One panel fills the floor frame of a wardrobe cabinet, and an identical one fills the frame of its top. The opening is 1,010 × 410. All round it runs a groove 12 deep, from 8.9 to 18.1 below the frame's upper face. The panel must finish flush with that face.

A 25 mm divider stands across the middle of the floor panel, making two bays 517 wide. In the top, another part of the divider comes up under the panel and will be cut to suit it. The floor frame is 25 thick and lies on the base, so stay above its underside.

Each bay's floor carries 200 N. Humidity varies between 45 and 70%, and the panel should help to keep the frame square. Sheets are 2,440 × 1,220. Allow for 400 a year.

A solid panel 410 wide would swell against its frame. Teak-faced plywood hardly moves, so it can be glued to the front and rear rails, and then it braces the frame.

The groove's lower edge is 18.1 below the finished face, so an 18 mm sheet needs a rebate only along its upper edges. Its underside stays plain and runs straight into the groove. The rebate leaves a 9 mm tongue for the 9.2 groove.

The upper part is 1,009.8 × 409.8, a glue fit in the opening. Over the tongues the panel measures 1,033 × 433, which leaves 0.5 at the bottom of each groove.

Across the 410 span, with 6,000 N/mm² for the plywood, 200 N on one bay sags it 5 × 200 × 410³ / (384 × 6,000 × 251,000) = 0.12 mm.

It is cut on the saw and rebated with the router. It is oiled only after it has been glued into the frame, as oil on the tongues would keep the glue from holding.

The model, in CadQuery:

```python
"""Deck panel."""

import cadquery as cq

FIT = 0.2
PLAY = 0.5
GROOVE = 12  # depth of the grooves in all frames
PANEL_T = 9
WIDTH = 1150
DEPTH = 600
FRONT_D, REAR_D, END_W = 120, 70, 70  # front and rear posts and rails; end rails
DECK_PANEL_T = 18  # floor and top panels
REAR_Y = DEPTH - REAR_D
SPAN = REAR_Y - FRONT_D
TONGUE = GROOVE - PLAY

underside = cq.Workplane("XY", origin=(0, 0, -DECK_PANEL_T))

panel = underside.rect(WIDTH - 2 * END_W - FIT, SPAN - FIT).extrude(DECK_PANEL_T)
tongue = underside.rect(WIDTH - 2 * END_W + 2 * TONGUE, SPAN + 2 * TONGUE).extrude(PANEL_T)

result = panel.union(tongue)
```
